- Hangs a red tail lamp under the rear motor of a drone, shining backward.
- Datum: the rear arm's axis at its outer end; x outward.
- The arm is a 25 mm tube. Only its last 8.5 mm is free to grip; the motor's mount lies inboard of that, on top.
- A separate half collar closes over the top. Its two 2.9 mm tapping screws come down at 17.5 mm to each side, through 6 mm ears, and are 13 mm long.
- The lamp is a 20 mm round module, 13 mm long and 5 g, with two thin leads at its back.
- Vibration from the motor; dew and dust.
- 25 a year.

The grip is short and the lamp is long, so the two are set apart. The lower half of a collar, 8 mm wide, sits at the tube's end. A bar of 12 x 5 mm runs inboard from it to a can under the arm. The can's top clears the tube by 0.5 mm.

Collar, bar and can print as one piece in nylon powder; at 25 a year no mould is worth its price.

The can is 37 mm across and 26 mm long. Its outer face has a 20.3 mm seat, 13 mm deep, which takes the whole module. The seat has play, so the module is glued in against the motor's vibration. An 8 mm hole behind it passes the leads. The back is hollowed to a 2 mm wall, which saves powder and gives the leads room to turn.

The ears are 8 mm deep with 2.3 mm pilot holes, so the screws go in nearly 7 mm. Their points take some 2.5 mm of that, and the full thread bites over about 4 mm. A gap at the split lets them pull the collar tight.

CAD program (FreeCAD, mm):

```python
"""Lamp holder. The collar's lower half, and the can that hangs from it under the tail motor.

x = 0 is the collar's middle, 4 mm inboard of the arm's outer end; z = 0 is the arm's axis."""

import FreeCAD as App
import Part
from FreeCAD import Vector

TAPPING_PILOT = 2.3  # for 2.9 mm screws in nylon
PRINT_PLAY = 0.3
ARM_D = 25
CLAMP_GAP = 0.6
COLLAR_WIDTH, COLLAR_D, COLLAR_SPAN, COLLAR_EAR = 8, 31, 42, 6
LAMP_D, LAMP_LENGTH, LAMP_FRONT, LAMP_DROP, LED_D, LED_LENGTH = 37, 26, -22, 31.5, 20, 13
SIDES = (-1, 1)
X = Vector(1, 0, 0)


def collar(ear):
    """Half of a collar on an arm."""
    start = Vector(-COLLAR_WIDTH / 2, 0, 0)
    ears = Part.makeBox(COLLAR_WIDTH, COLLAR_SPAN, 2 * ear,
                        Vector(-COLLAR_WIDTH / 2, -COLLAR_SPAN / 2, -ear))
    ears = ears.makeFillet(1.5, [e for e in ears.Edges if abs(e.Length - COLLAR_WIDTH) < 1e-6])
    whole = Part.makeCylinder(COLLAR_D / 2, COLLAR_WIDTH, start, X).fuse(ears)
    whole = whole.cut(Part.makeCylinder(ARM_D / 2, COLLAR_WIDTH, start, X))
    half = Part.makeBox(COLLAR_WIDTH, COLLAR_SPAN, COLLAR_D,
                        Vector(-COLLAR_WIDTH / 2, -COLLAR_SPAN / 2, -CLAMP_GAP / 2 - COLLAR_D))
    return whole.common(half)


LAMP_SCREWS = [(0, s * (COLLAR_SPAN / 2 - 3.5)) for s in SIDES]

# the 15 degree turn hides the can's seam inside the web
holder = Part.makeCylinder(LAMP_D / 2, LAMP_LENGTH)
holder.Placement = App.Placement(
    Vector(LAMP_FRONT, 0, -LAMP_DROP),
    App.Rotation(Vector(0, 1, 0), -90) * App.Rotation(Vector(0, 0, 1), 15))
holder = holder.makeFillet(3, [e for e in holder.Edges if e.CenterOfMass.x > LAMP_FRONT - 0.01])

web_length = COLLAR_WIDTH - LAMP_FRONT + 2
web = Part.makeBox(web_length, 12, 5,
                   Vector(COLLAR_WIDTH / 2 - web_length, -6, -ARM_D / 2 - 0.8 - 5))
holder = holder.multiFuse([collar(COLLAR_EAR + 2), web]).removeSplitter()

front = Vector(LAMP_FRONT, 0, -LAMP_DROP)
back = Vector(LAMP_FRONT - LAMP_LENGTH, 0, -LAMP_DROP)
holder = holder.cut(Part.makeCylinder(4, LAMP_LENGTH, front, -X))
holder = holder.cut(Part.makeCylinder((LED_D + PRINT_PLAY) / 2, LED_LENGTH, front, -X))
holder = holder.cut(Part.makeCylinder(LAMP_D / 2 - 2, LAMP_LENGTH - LED_LENGTH - 2, back, X))
for x, y in LAMP_SCREWS:
    holder = holder.cut(Part.makeCylinder(TAPPING_PILOT / 2, COLLAR_EAR + 2,
                                          Vector(x, y, -COLLAR_EAR - 2)))

result = holder.removeSplitter()
Part.show(result)
```
